- Track on the inside of a sliding tram door, in which a fixed roller holds the leaf's lower part.
- Datum: the leaf's closing edge, and the middle height of its cross rail.
- The roller is 23.5 across on an upright axle. It reaches from below to 8 under the datum height, and its axis stands 16 inside the leaf frame's inner face.
- As the door opens, the roller's axis travels from 830 to 90 from the closing edge.
- The leaf's frame is welded aluminium 6063. The cross rail is 60 high, and the frame ends 9 and 851 from the closing edge. The rail runs from 69 to 791, between two uprights that are flush with it.
- A passenger falling on the door can put 1 kN across the roller.
- Grit and meltwater get in.
- Two per car, 120 a year.

A U-channel open at the bottom suits a roller that comes from below, and grit and water drop out of it. The frame is 6063, so I saw the track from an extruded aluminium channel, of 6082-T6, and weld it to the cross rail and, at both ends, to the uprights: the roller of a shut door stands 39 past the rail's end.

The section is 32 x 28 with 4 mm walls. Inside it is 24 wide, which leaves the roller 0.5 of play, and there is 4 above the roller. The outer leg lies against the rail; the inner one is free and takes the passenger's push. When the door is shut, the roller stands 18 from the track's end, so only about 43 of length share the push. With 1 kN about 14 below the web, that leg then bends with 122 MPa, which 6082-T6 bears away from a weld.

The web and the outer leg pass the same push on to the welds along the track's upper and lower edges, and these settle the alloy: spread over 70 of length, the web bends with 86 MPa and the outer leg with 83, and the frame's own 6063-T6 yields at about 65 beside a weld. A thicker web would help only itself, as the outer leg has no room to grow between roller and rail. The track is therefore of 6082-T6, which can be welded to the 6063 frame and yields at about 125 beside a weld. Web and outer leg would stay below that even if only 55 of length shared the push: the web would then have 114 MPa, with the direct pull in it, and the outer leg 105.

At 836 long it runs from 12 to 848, so the whole roller stays inside at both ends of travel.

CAD program (FreeCAD, mm):

```python
"""Single leaf channel."""

import FreeCAD as App
import Part
from FreeCAD import Vector

SINGLE_DOOR = (5180, 6040)

SINGLE_W = SINGLE_DOOR[1] - SINGLE_DOOR[0]
CHANNEL = (32, 28, 4)
CHANNEL_END = 12


def guide_channel(width):
    """Drawn along z from one end, 12 inside the leaf's edge. x = 0 is on the roller's axis, and y points down from the datum height, so the side open to the roller is at +y."""
    w, h, wall = CHANNEL
    length = width - 2 * CHANNEL_END
    outer = Part.makeBox(w, h, length, Vector(-w / 2, 0, 0))
    inner = Part.makeBox(w - 2 * wall, h, length, Vector(-w / 2 + wall, wall, 0))
    return outer.cut(inner)


result = guide_channel(SINGLE_W)
Part.show(result)
```
